This is the hollow shaft of a rotating pipe joint in a vehicle's water cannon. Positions run along its axis from the outer face of the joint's end cap, positive into the joint.

- Carries pond water at 10 bar through a 60 mm bore.
- Screws into an M68 × 1.5 socket. A 60 × 67 mm flat gasket seats at −9.6 and is squeezed to 1.6 mm. The socket's rim presses on the first bearing's inner ring at 8.
- Two 70 × 90 × 10 bearings start at 8 and 58.
- A gear wheel of 72 mm bore sits from 43 to 58, with two opposite 5 mm keyways. Peak torque is 52 N m.
- O-rings for a 68 mm shaft lie at 71.5 to 74.7 and 81.5 to 85.5. The next pipe leaves room up to 89.
- Pulled by 4.2 kN and bent by 260 N m at the socket.
- Tightened to 150 N m from the far end.
- 3,000 a year.

Pond water and sliding seals call for stainless steel, so I turn the spindle from 304 and grind its seats. Diameters fall both ways from a 76.5 mm collar. One bearing goes on from the thread end; the wheel and the other bearing go on from the nose. The collar locates the first bearing and the wheel.

The weakest ring is the thread relief, 65.5 mm outside and 60 inside. Its section modulus is 8,160 mm³, so 260 N m gives 32 MPa.

The wall under the wheel is only 6 mm. Two keyways 3 mm deep share the torque and leave 3 mm of metal. Each key carries 52 N m / 36 mm / 2 = 720 N.

The nose is 68 mm across and ends at 88.5 with a long lead-in, so it enters the O-rings without cutting them. Four 6 mm notches in its end face take a peg spanner for tightening.

The model, in CadQuery:

```python
"""Swivel spindle."""

import cadquery as cq

BORE = 60  # the waterway
EDGE = 0.5  # lead-in chamfers
MAIN_BEARING = (70, 90, 10)  # a radial 61814 in the housing; in the cap a four-point bearing, for the water's thrust of 3.6 kN
BEARINGS_AT = (8, 58)
SPINDLE_THREAD = 68
SPINDLE_FROM = -8
SPINDLE_TO = 88.5
COLLAR_D = 76.5
WHEEL_BORE = 72
NOSE_D = 68
KEY, KEY_ANGLES = (5, 14, 3), (0, 180)  # DIN 6885 keys: width, length, depth in the spindle; two small ones, for its wall is thin
PEG_D, PEG_CIRCLE, PEG_DEEP, PEGS = 6, 58, 5, 4  # notches for the peg spanner that tightens a spindle to 150 N m
WHEEL_WIDTH = 12
WORM_Z = 49
UP = (0, 0, 1)


def spin(outside, inside):
    """Revolves the profiles (diameter, z), both with z rising, about the z axis."""
    corners = [(d / 2, z) for d, z in [*outside, *inside[::-1]]]
    return cq.Workplane("YZ").polyline(corners).close().revolve(360, (0, 0, 0), (0, 1, 0))


def barrel(d, low, high, edge=EDGE):
    return [(d - 2 * edge, low), (d, low + edge), (d, high - edge), (d - 2 * edge, high)]


def hollow(d, low, high, edge=EDGE):
    return [(d + 2 * edge, low), (d, low + edge), (d, high - edge), (d + 2 * edge, high)]


def groove(land, size, at):
    return [(land, at), (size[0], at), (size[0], at + size[1]), (land, at + size[1])]


SPINDLE_FIT = WHEEL_BORE - 0.03
WHEEL_FROM = WORM_Z - WHEEL_WIDTH / 2
KEY_AT = (WHEEL_FROM + BEARINGS_AT[1]) / 2
SEAT_END = BEARINGS_AT[0] + MAIN_BEARING[2], BEARINGS_AT[1] + MAIN_BEARING[2]
SPINDLE_RELIEF = (SPINDLE_THREAD - 2.5, 3)
SPINDLE_OUT = [(SPINDLE_THREAD - 2, SPINDLE_FROM), (SPINDLE_THREAD, SPINDLE_FROM + 1), *groove(SPINDLE_THREAD, SPINDLE_RELIEF, BEARINGS_AT[0] - 2.5),
               *barrel(MAIN_BEARING[0], BEARINGS_AT[0] + EDGE, 0)[:2], (MAIN_BEARING[0], SEAT_END[0]), *barrel(COLLAR_D, SEAT_END[0], WHEEL_FROM),
               (SPINDLE_FIT, WHEEL_FROM), *barrel(SPINDLE_FIT, 0, BEARINGS_AT[1])[2:], (MAIN_BEARING[0], BEARINGS_AT[1]), *barrel(MAIN_BEARING[0], 0, SEAT_END[1])[2:],
               (NOSE_D, SEAT_END[1]), (NOSE_D, SPINDLE_TO - 2), (NOSE_D - 1.2, SPINDLE_TO)]
SPINDLE_IN = hollow(BORE, SPINDLE_FROM, SPINDLE_TO)

key_seat = (
    cq.Workplane("YZ", origin=(WHEEL_BORE / 2 - KEY[2], 0, KEY_AT))
    .slot2D(KEY[1], KEY[0], 90)
    .extrude(KEY[0])
)
key_seats = cq.Workplane("XY")
for angle in KEY_ANGLES:
    key_seats = key_seats.add(key_seat.rotate((0, 0, 0), UP, angle))

pegs = (
    cq.Workplane("XY", origin=(0, 0, SPINDLE_TO))
    .polarArray(PEG_CIRCLE / 2, 0, 360, PEGS)
    .circle(PEG_D / 2)
    .extrude(-PEG_DEEP)
)

spindle = spin(SPINDLE_OUT, SPINDLE_IN).cut(key_seats).cut(pegs)

result = spindle
```
